This upright panel divides the left cupboard of a desk hutch from the open bay, and hangs clear of the desk. Measure x from its bay face towards the cupboard, y back from the hutch's front, z up from the desk.

- Top panel, 18 mm thick: underside z 1292, slot 18.2 wide and 8 deep, screw holes at y 80, 170, 260.
- Stile in front: back face y 36, tongue 6 wide and 8 long, centred on x 9.
- Back, 21 mm thick: face y 309, screw holes at x 10, z 620, 780, 940, 1100.
- Tongues 8 long, from y 56 back: fixed shelf of the bay z 559 to 568, cupboard floor z 468 to 477.
- Shelf supports, 5 mm pins 8 long, at z 808, 856, 904: bay side y 56 and 296, cupboard side y 80 and 272.

The cupboard's underside is z 459. Books pull down with 335 N. We need 400 a year.

The panel hangs, so its upper joint matters most. It enters the top's slot by 8 mm, and three screws come down into its edge: 335/3 = 112 N each, before any glue helps.

I use 18 mm veneered plywood. It fits the slot, stays flat and stable over a 273 mm width, and holds screws in its edges. It is sawn, then housed and bored on both faces.

The housings are 8 mm deep, which leaves 10 mm. Each is 0.2 mm higher than its tongue, and the tongue bears on the lower edge. They run right through, so the cutter needs no stopped ends. The front groove is 6.2 x 8.2 mm for the stile's tongue.

Pin holes are 10 mm deep. Two opposite each other would meet in 18 mm, but the rows are 24 mm apart. Pilots are 2.5 mm: 32 deep in the top edge, 21 in the rear one. The rear pilots lie at least 28 mm above or below the nearest pin holes, centre to centre.

The part in CadQuery (millimetres):

```python
"""Left partition: built as the right one, then mirrored, so x runs from 0 at the bay face to -18 at the cupboard face."""

import cadquery as cq

HEIGHT = 1310
DEPTH = 330
BOARD = 18  # plywood, bought veneered and calibrated to +-0.2; the band on its bare edges is not drawn
BAY = 335  # half the open bay
STILE = 36  # depth of the stiles beside the bay
UNDER = 459
SHELF_TOP = 568
HOUSE, TONGUE, FIT = 8, 6, 0.2  # depth of housings, thickness of tongues, their play
SILL, CEILING, CHEEK = UNDER + BOARD, HEIGHT - BOARD, (BOARD - TONGUE) / 2
SHEET, RIB = 6, 15  # thickness of the sheets and of the frame
REAR = DEPTH - SHEET - RIB
CASE_SCREW = (3.5, 40)
PILOT = 2.5
TOP_SCREWS_Y = (80, 170, 260)
MUNTIN_SCREW_X, MUNTIN_SCREWS_Z = 345, (620, 780, 940, 1100)
FLOOR_Z = UNDER + BOARD / 2
BACK_PILOT, TOP_PILOT = CASE_SCREW[1] - SHEET - RIB + 2, CASE_SCREW[1] - BOARD + HOUSE + 2
PIN, PIN_DEPTH, PIN_Z, PIN_PITCH = 5, 10, 856, 48
BAY_ROWS = (56, 296)
CUPBOARD_ROWS = (80, 272)


def block(x, y, z):
    """A box between the two sizes of x, of y and of z."""
    return cq.Workplane("XY", origin=(x[0], y[0], z[0])).box(
        x[1] - x[0], y[1] - y[0], z[1] - z[0], centered=False
    )


def pin_holes(x, rows, depth):
    """Pins for the holes in the face at x; a negative depth runs towards -x."""
    return (
        cq.Workplane("YZ", origin=(x, 0, 0))
        .pushPoints([(y, PIN_Z + k * PIN_PITCH) for y in rows for k in (-1, 0, 1)])
        .circle(PIN / 2)
        .extrude(depth)
    )


def make_right_partition():
    y, z = (STILE, REAR), (UNDER, CEILING + HOUSE)
    top_pilots = (
        cq.Workplane("XY", origin=(0, 0, z[1]))
        .pushPoints([(BOARD / 2, at) for at in TOP_SCREWS_Y])
        .circle(PILOT / 2)
        .extrude(-TOP_PILOT)
    )
    back_pilots = (
        cq.Workplane("XZ", origin=(0, REAR, 0))
        .pushPoints([(MUNTIN_SCREW_X - BAY, at) for at in MUNTIN_SCREWS_Z])
        .circle(PILOT / 2)
        .extrude(BACK_PILOT)
    )
    return (
        block((0, BOARD), y, z)
        .cut(block((CHEEK, CHEEK + TONGUE + FIT), (STILE, STILE + HOUSE + FIT), z))  # groove for the stile
        .cut(block((0, HOUSE), y, (SHELF_TOP - BOARD / 2, SHELF_TOP + FIT)))  # housing for the fixed shelf
        .cut(block((BOARD - HOUSE, BOARD), y, (FLOOR_Z, SILL + FIT)))  # housing for the floor
        .cut(pin_holes(0, BAY_ROWS, PIN_DEPTH))
        .cut(pin_holes(BOARD, CUPBOARD_ROWS, -PIN_DEPTH))
        .cut(top_pilots)
        .cut(back_pilots)
    )


result = make_right_partition().mirror("YZ")
```
